Our palletizer's base has a stiff inner frame and a lighter rim, tied together by square tubes, 75 x 75 x 4. We need the piece that goes between a tube's end and the frame member that it meets.

Take the bottom edge of the inner frame's side as datum. That side is 120 high with 8 mm corner radii, and the tube's centre is 57.5 up. At the rear, the tube's centre is only 52.5 from the frame's end. Of the eight pieces, one meets the inner frame's front crosspiece instead, which is at the same height and also 120 high but has 12 mm radii, and one meets the rim's own 75 mm tube.

A loaded pallet puts up to 4 kN downward on a joint. The joint is permanent, and the tubes must stay in place while it is made. The tubes can be cut to leave up to 10 mm between their ends and the frame. Dry indoor use; 160 a year.

The piece has to spread a tube's end over the frame's side and hold its place until the joint is welded. A flat S235 plate does both, laser-cut with its holes in one pass.

It is 100 x 90 x 6. The height runs from 12.5 to 102.5 mm above the datum, inside the flat between the frame's corner radii, though by only 0.5 mm at the front crosspiece. The width leaves 2.5 mm to the frame's end at the rear. Around the 75 mm tube there remain 12.5 mm at the sides and 7.5 mm above and below for the weld.

Four 5.5 mm holes, 88 x 66 apart, take M5 screws that hold the plate for welding. They lie outside the tube, and sit 2.5 mm above the plate's centre, so they centre on the frame's mid-height. The screws' button heads, 9.5 mm across, come within 1.8 mm of the tube, too near for a 4 mm fillet. The welds on the tube's sides therefore run 50 mm, between the heads. The plate at the rim's own tube does not use its holes.

Shear beside the tube, along these two welds alone, is 4,000 / (2 x 50 x 6) = 6.7 MPa in the plate, and 4,000 / (2 x 50 x 2.8) = 14 MPa in the welds' throats. Corners are rounded to 8 mm.

CAD program (OpenSCAD, mm):

```openscad
// Joint plate. The origin is on the tube's axis, 57.5 above the brief's datum; y points up, and z away from the inner frame.

$fn = 96;

CLEARANCE_5 = 5.5;  // ISO 273
BASE_Z = 120;
TUBE = 75;
JOINT_PLATE = [100, 90, 6];
JOINT_SCREWS = [88, 66];
SPINE_Z = 100;
SPINE_H = 120;
eps = 0.01;


module grid(dx, dy, nx = 2, ny = 2) {
    for (i = [0 : nx - 1], j = [0 : ny - 1])
        translate([(i - (nx - 1) / 2) * dx, (j - (ny - 1) / 2) * dy, 0])
            children();
}

module bore(d, z0, z1) {
    translate([0, 0, min(z0, z1) - eps])
        cylinder(d = d, h = abs(z1 - z0) + 2 * eps);
}

module plate(size, corner) {
    linear_extrude(size[2])
        offset(r = corner)
            square([size[0] - 2 * corner, size[1] - 2 * corner], center = true);
}

module joint_plate() {
    difference() {
        plate(JOINT_PLATE, 8);
        // screwed in place for welding
        translate([0, SPINE_Z + SPINE_H / 2 - BASE_Z - TUBE / 2, 0])
            grid(JOINT_SCREWS[0], JOINT_SCREWS[1])
                bore(CLEARANCE_5, 0, JOINT_PLATE[2]);
    }
}

joint_plate();
```
